- Closes the entry end of a frame and carries the supply reel's arm. Outer face at x −371.5; y runs to the front, z up from the bench.
- Front and rear walls, of steel sheet, butt on its inner face. Their outsides rise at y 185.5 and −196.5 from z 40 to 79, then lean 30° inward to z 130.
- Strap below: top at z 40, x −371 to −311, M6 threads at x −341, y −87 and 76. The walls' own flanges cover it beyond y −163 and 150.
- Arm: M6 bolts at y −138 and −119, z 58 and 106. A 3 kg reel hangs 395 mm out: 29.4 × 395 / 48 = 242 N on the upper pair. The arm with its spindle and reel clamp weighs about 4.9 kg, centred 313 mm out, and adds 48 × 313 / 48 = 313 N: 555 N in all.
- Air regulator: 33 mm neck at y 126, z 76.
- A thumb screw that locks the track presses on the outside at z 126, y 42 to 107. The deck's edge is 0.5 mm behind the plate.
- 120 a year, for a dry room.

The reel's arm decides the thickness. Its upper bolts pull on the plate with 555 N, and any bending there is magnified at a reel 395 mm away. I use 3.04 mm DC01: half of that would have an eighth of the bending stiffness.

The plate is laser-cut to the walls' outside profile, so both walls butt on it and are welded along its edge. The same blank gives a sole, folded 45.5 mm inward, that is screwed to the strap. The sole is 305 mm wide and stops 4 mm short of the walls' flanges on each side. Relief slots 3 mm wide beside the bend keep the metal from tearing where the fold ends.

The top edge reaches z 130, so the lock screw has metal to press on. If the plate gives there, it meets the deck's edge after 0.5 mm.

Holes are 6.6 mm for the M6 screws and 33.5 mm for the regulator. Edges are deburred, and the welded frame is powder-coated.

CAD program (CadQuery, mm):

```python
"""Entry end plate."""

from math import radians, tan
import cadquery as cq

CLEAR = {3: 3.4, 4: 4.5, 5: 5.5, 6: 6.6}

SHEET = 1.52
PLATE = 3.04
BODY_X, BODY_Y = 371.5, (-196.5, 185.5)
FRAME_Z = 40
KNEE_Z = 79
DECK_Z = 130
SLOPE = 30  # lean of the front and rear walls, from upright
SLOPE_RUN = (DECK_Z - KNEE_Z) * tan(radians(SLOPE))
SOLE_Y = (-163, 150)
STRAP_X = 341
STRAP_HOLES = [(-STRAP_X, y) for y in (-87, 76)]
REGULATOR_Y, REGULATOR_Z, REGULATOR_THREAD = 126, 76, 33
ROOT_HOLES = [(y, z) for y in (-138, -119) for z in (58, 106)]

x, toe = -BODY_X, 15 - STRAP_X
sole = (SOLE_Y[0] + 4, SOLE_Y[1] - 4)
sole_length = sole[1] - sole[0]
sole_middle = (sole[0] + sole[1]) / 2

# An upright plate with a sole bent inward, between the walls' flanges.
upright = (
    cq.Workplane("YZ", origin=(x, 0, 0))
    .polyline([
        (BODY_Y[0], FRAME_Z),
        (BODY_Y[0], KNEE_Z),
        (BODY_Y[0] + SLOPE_RUN, DECK_Z),
        (BODY_Y[1] - SLOPE_RUN, DECK_Z),
        (BODY_Y[1], KNEE_Z),
        (BODY_Y[1], FRAME_Z),
    ])
    .close()
    .extrude(PLATE)
    .edges("|X")
    .fillet(2 * SHEET)
)

notch = (
    cq.Workplane("YZ", origin=(x, sole_middle, FRAME_Z + PLATE))
    .rect(sole_length + 2 * PLATE, 4 * PLATE)
    .extrude(PLATE)
    .edges("|X")
    .fillet(PLATE / 2)
)

bent_sole = (
    cq.Workplane("XZ", origin=(0, sole[1], 0))
    .polyline([
        (x, KNEE_Z),
        (x, FRAME_Z),
        (toe, FRAME_Z),
        (toe, FRAME_Z + PLATE),
        (x + PLATE, FRAME_Z + PLATE),
        (x + PLATE, KNEE_Z),
    ])
    .close()
    .extrude(sole_length)
    .edges("<X and <Z")
    .fillet(2 * PLATE)
    .edges(cq.selectors.NearestToPointSelector((x + PLATE, sole_middle, FRAME_Z + PLATE)))
    .fillet(PLATE)
)

strap_holes = (
    cq.Workplane("XY", origin=(0, 0, FRAME_Z))
    .pushPoints(STRAP_HOLES)
    .circle(CLEAR[6] / 2)
    .extrude(PLATE)
)

regulator_hole = (
    cq.Workplane("YZ", origin=(x, 0, 0))
    .center(REGULATOR_Y, REGULATOR_Z)
    .circle((REGULATOR_THREAD + 0.5) / 2)
    .extrude(PLATE)
)

root_holes = (
    cq.Workplane("YZ", origin=(x, 0, 0))
    .pushPoints(ROOT_HOLES)
    .circle(CLEAR[6] / 2)
    .extrude(PLATE)
)

result = (
    upright.cut(notch)
    .union(bent_sole)
    .cut(strap_holes)
    .cut(regulator_hole)
    .cut(root_holes)
)
```
